Two leads run up between a motor's coil and its earthed steel can to soldered 220 V joints. Something must take a pull on them before the joints do. Radii count from the motor's axis, heights from the top of the bobbin's lower flange.

- Leads: AWG18, 2.4 mm over the PVC, 21 mm out and 4.4 mm apart; already soldered when this part is fitted
- Pull: 30 N on a lead, downward
- Lower flange: reaches 21.7 mm radius
- Upper flange: underside 8.9 mm up, cut back to a flat 22.2 mm out and 9.2 mm wide
- Taped coil: 19.7 mm radius
- Can: 23.75 mm inside radius, 23.35 at the bottom and 24.05 from 12.2 mm up
- Joints: between 14.9 and 18.6 mm up. The leads' two, 2.5 mm either side of the middle, are about 2.3 mm from the can where 2.5 mm is wanted, so they need a screen; the coil's two, 4.7 mm either side, are 2.6 mm from it
- Temperature: up to 95 °C beside the winding
- Quantity: 300,000 a year

A soldered lead cannot be threaded through a hole, so each is pressed sideways into an open channel. Four ribs on alternate sides, at 2 mm pitch, reach 0.5 mm into the lead's straight path and kink it. I estimate that this holds 40 N, still to be tested. V-shaped lead-ins let the lead enter between the ribs.

The channels face the coil and are 2.1 mm deep. The lead stands 0.3 mm proud, and the tape 0.2 mm behind it keeps it in.

The ribbed block is 8.7 mm high in the 8.9 mm between the flanges, so a pull lands on the lower flange. An 0.8 mm back, 9 mm wide, continues up to 18.6 mm and screens the leads' joints. The coil's joints reach about 1 mm past its edges, but have their 2.5 mm without it. With its outer edges rounded to 0.6 mm it clears the can by 0.2 mm.

The part is injection moulded in flame-retardant PA6, because it lies beside live joints. Ribs and channels all run in the direction in which the mould opens, so it needs no slides.

CAD program (build123d, mm):

```python
"""Lead guide. Strain relief. Each lead is pressed sideways into a channel whose staggered ribs kink it; the back screens the leads' joints from the can.

x = 0 lies on the leads, 21 mm out from the motor's axis, and +x points outward; z = 0 is the top of the bobbin's lower flange."""

from build123d import *

SHEET = 1.0
PLATE_Z = 12.0
WALL = 0.8
BOBBIN_H = PLATE_Z - SHEET - 0.1
START_GROOVE_H = 0.4
COIL_H = BOBBIN_H - 2 * WALL - START_GROOVE_H
LEAD_PITCH = 4.4
LEAD_D = 2.4
LEAD_HOLE_D = 2.5
BLOCK_H = 4.8
TAG_Z = SHEET + BOBBIN_H + BLOCK_H
POST_H = 3.7
GUIDE_L, GUIDE_H, GUIDE_DEPTH = 9.0, COIL_H - 0.2, 2.1
RIBS, RIB_PITCH, RIB_W, RIB_BITE = 4, 2.0, 0.8, 0.5

back = Plane.YZ.offset(LEAD_D / 2)
with BuildPart() as guide:
    with BuildSketch(back):
        Rectangle(GUIDE_L, TAG_Z + POST_H - SHEET - WALL, align=(Align.CENTER, Align.MIN))
    extrude(amount=WALL)
    fillet(guide.faces().sort_by(Axis.X)[-1].edges(), 0.6)
    with BuildSketch(back), Locations((0, GUIDE_H / 2)):
        Rectangle(GUIDE_L, GUIDE_H)
        with GridLocations(LEAD_PITCH, 0, 2, 1):
            Rectangle(LEAD_HOLE_D, GUIDE_H, mode=Mode.SUBTRACT)
            with Locations(*[((-1) ** k * LEAD_D / 2, (k - (RIBS - 1) / 2) * RIB_PITCH) for k in range(RIBS)]):
                SlotOverall(2 * RIB_BITE, RIB_W)
    extrude(amount=-GUIDE_DEPTH)
    with BuildSketch(Pos(LEAD_D / 2 - GUIDE_DEPTH, 0)), GridLocations(0, LEAD_PITCH, 1, 2):  # lead-ins on the ribs
        RegularPolygon(LEAD_D / 2, 4)
    extrude(amount=GUIDE_H, mode=Mode.SUBTRACT)

result = guide.part
```
